- Holds one end of a lantern's wire bail. Two per lantern, 2,000 a year.
- Datum: the bail's pivot axis, which is horizontal.
- The bail is 4 mm wire. It must swing freely with paint on both parts.
- Below the axis lies a sheet cap: its top face is 4.5 mm down and its rim hangs to 13.5 mm down. The cap may be pierced but is too thin to lift by.
- Under the cap, the chimney's flat end wall, 46 mm wide, runs from 6.5 to 48 mm below the axis, square to it. The lantern is to hang from this wall.
- Load: 45 N upward, and up to 50 N pushing the lug toward the chimney as the bail's legs lean in.

The cap cannot take the pull, so the lug reaches past it to the chimney wall. It is a flat tab of 1.2 mm DC01 steel with a tail that goes down through a slot in the cap and is spot welded to the wall. The tail ends 25.5 mm below the axis, which leaves 12 mm below the cap's rim for the electrode.

The sideways push governs the thickness. It bends the tab over the top of the wall: 50 N x 6.5 mm = 325 N·mm on a section of 15 x 1.21² / 6 = 3.7 mm³, or 89 MPa. In 0.6 mm sheet it would be four times that, and the tab would bend.

The hole is 6.5 mm, loose on painted 4 mm wire, with 4.25 mm of steel beside it. The head is rounded about the hole. The tab is laser cut and tumbled, because hands and wire both rub on its edges.

CAD program (CadQuery, mm):

```python
"""Lug. Its tail goes down through the cap and laps the chimney."""

import cadquery as cq

POST_T = 1.21
CAP_RIM = 9
CAP_Z = 430
PIVOT_Z = CAP_Z + 4.5
LUG_W = 15
LUG_HOLE = 6.5
LUG_TAIL = CAP_RIM + 12                     # leaves room for the electrode under the cap's rim

lug = (
    cq.Workplane("XY")
    .rect(LUG_W, PIVOT_Z - CAP_Z + LUG_TAIL, centered=(True, False))
    .extrude(POST_T)
    .mirror("XZ")
    .union(cq.Workplane("XY").circle(LUG_W / 2).extrude(POST_T))
    .cut(cq.Workplane("XY").circle(LUG_HOLE / 2).extrude(POST_T))
)

result = lug
```
